Molten wax runs by gravity from a stop cock under a tank to a dispensing valve further forward.

- Datum: centre of the valve's elbow; x sideways, y rearward, mm. The cock's centre is at (-90, 168), at the same height.
- Both fittings open rearward and take 8 mm tube by compression nut. The tube's end bottoms 10 from the fitting's centre; the nut ends at 22 and must be able to slide back.
- The way to the valve leads through a wall opening at y = 114, from x = -33 to 33.
- Room: rearward to y = 300, and 13 above the axis. Heating tape 3 thick is wound on.
- With the tank full and the cock shut, valve and tube must come out together, rearward.
- The fittings may be 3 out of place.
- Head of wax: 0.6 kPa at least, for about 2 mL/s at 5 mPa s.
- Up to 99 °C; 300 a year.

Since both fittings open rearward, the tube is a flat hairpin with one bend. It pulls straight back out of the cock, and valve and tube leave as one. The legs are 90 apart, so the bend's radius is 45.

The long leg is straight for 214 and the short one for 46. Behind the cock's nut that leaves 34 of straight tube for the nut to slide back on.

The long leg also takes up build error. Treated as a cantilever of 202 from the valve's nut, 3 of sideways error gives 3 x 193,000 x 4 x 3 / 202² = 170 MPa, below the steel's cold yield of about 205 MPa, but level with the 170 or so that is left at 99 °C. The tube may take a slight set there, which eases the stress; this is to be tested.

The fittings fix the outside at 8, and a wall of 1 leaves a 6 bore. Over 401 of length, 2 mL/s costs 128 x 0.005 x 0.401 x 2e-6 / (π x 0.006⁴) = 126 Pa of the 600 available. A wall of 2 would cost about 640 Pa, more than there is.

The tube is 304 stainless, bent cold and passivated.

The model, in CadQuery:

```python
"""Feed tube. The valve elbow's centre lies at (0, 216, 0). The long leg takes up 3 mm of sideways error between the fittings, and the bend lets valve and tube come out rearward under the tank."""

import cadquery as cq

NOZZLE_Y = 182
PORT_Y = 34
ELBOW_H = 10
TUBE_Y = NOZZLE_Y + PORT_Y + ELBOW_H
TUBE_D = 8
BEND_R = 45
BEND_Y = 440
OUTLET_X = -2 * BEND_R
OUTLET_Y = 384
d = TUBE_D
bore = TUBE_D - 2
short = 0

path = (
    cq.Workplane("XY")
    .moveTo(0, TUBE_Y + short)
    .lineTo(0, BEND_Y)
    .threePointArc((-BEND_R, BEND_Y + BEND_R), (OUTLET_X, BEND_Y))
    .lineTo(OUTLET_X, OUTLET_Y + ELBOW_H)
)

result = (
    cq.Workplane("ZX", origin=(0, TUBE_Y + short, 0))
    .circle(d / 2)
    .circle(bore / 2)
    .sweep(path)
)
```
